A fitter must be able to lift a wired power supply out of a control box from above, so it needs a carrier of its own; 200 a year. The supply measures 240 × 115 × 41 mm, weighs 1.74 kg and stands on its long edge, with four M4 threads in its back that a screw may enter by 5 mm at most. From a datum on the box's floor, at the carrier's rear plane and the middle of its length, those threads lie 90 mm to each side at heights of 27 and 97 mm, the floor has M3 threads 126 mm to each side at 12 and 28 mm forward, and the lid is 131 mm up.

An angle of 1.5 mm galvanised sheet, laser-cut and bent once, does this job and needs no paint.

The back is 119.5 mm high, as tall as the supply's upper edge and 11.5 mm under the lid. Four M4 × 5 screws pass it from behind and enter the supply by 3.5 mm, within the 5 mm allowed. They are fitted on the bench, where the back is still open.

The angle is 264 mm long, 12 mm more than the supply at each end. These ears bring the four floor screws out past the supply's ends, so a key reaches them straight from above.

The foot is 36 mm deep. The supply's middle lies about 22 mm in front of the rear plane, between the screws at 12 and 28 mm, so its weight doesn't tip the cradle.

CAD program (build123d, mm):

```python
"""Motor supply cradle."""

from build123d import *

CLEAR = {2: 2.4, 2.5: 2.9, 3: 3.4, 4: 4.5, 5: 5.5, 6: 6.6, 8: 9}
SIDES = (1, -1)
HIGH = (Align.CENTER, Align.CENTER, Align.MAX)


def pairs(x, *ys):
    return [(side * x, y) for y in ys for side in SIDES]


SHEET, BEND_R = 1.5, 1.5
BEND_OUT = SHEET + BEND_R
MOTOR_SUPPLY, MOTOR_SUPPLY_AT, MOTOR_SUPPLY_HOLES = (240, 115, 41), (50, 62), pairs(90, -35, 35)
CRADLE_FOOT, CRADLE_EAR, CRADLE_HOLES = 36, 12, (12, 28)  # each supply is wired on the bench, on a cradle that is screwed down from above


def cradle_holes(supply):
    """The four screw holes in the ears of a supply's cradle."""
    return [(x, end * (supply[0] + CRADLE_EAR) / 2) for x in CRADLE_HOLES for end in SIDES]


MOTOR_SUPPLY_SCREWS = [(y, MOTOR_SUPPLY_AT[1] + z) for y, z in MOTOR_SUPPLY_HOLES]


def drilled(d, depth):
    """A hole that goes only inward from each current location."""
    Cylinder(d / 2, depth, align=HIGH, mode=Mode.SUBTRACT)


def on(z, points):
    return Locations(*[(x, y, z) for x, y in points])


def facing(point, out, x_dir=None):
    return Plane(point, x_dir=x_dir, z_dir=out).location


def flange(leg, length, outward=False):
    """A square bend and its leg. The wall's outer face is x = 0 with the wall on its +x side, above z = BEND_OUT; the leg lies on z = 0; the bend runs along y."""
    way, face = (-1, SHEET) if outward else (1, 0)
    centre, reach = face + way * BEND_OUT, way * leg
    with BuildPart() as bent:
        with BuildSketch(Plane.XZ):
            with BuildLine():
                RadiusArc((face, BEND_OUT), (centre, 0), -way * BEND_OUT)
                Polyline((centre, 0), (reach, 0), (reach, SHEET), (centre, SHEET))
                RadiusArc((centre, SHEET), (face + way * SHEET, BEND_OUT), way * BEND_R)
                Line((face + way * SHEET, BEND_OUT), (face, BEND_OUT))
            make_face()
        extrude(amount=length / 2, both=True)
    return bent.part


def cradle_size(supply, at):
    """Length and height."""
    return supply[0] + 2 * CRADLE_EAR, at[1] + supply[1] / 2


supply = MOTOR_SUPPLY
at = MOTOR_SUPPLY_AT
screws = MOTOR_SUPPLY_SCREWS
thread = 4

length, high = cradle_size(supply, at)
foot = flange(CRADLE_FOOT, length)
with BuildPart() as cradle:
    with Locations((0, 0, BEND_OUT)):
        Box(SHEET, length, high - BEND_OUT, align=(Align.MIN, Align.CENTER, Align.MIN))
    add(foot)
    with on(SHEET, cradle_holes(supply)):
        drilled(CLEAR[3], SHEET)
    with Locations(*[facing((0, y, z), (-1, 0, 0)) for y, z in screws]):
        drilled(CLEAR[thread], SHEET)

result = cradle.part
```
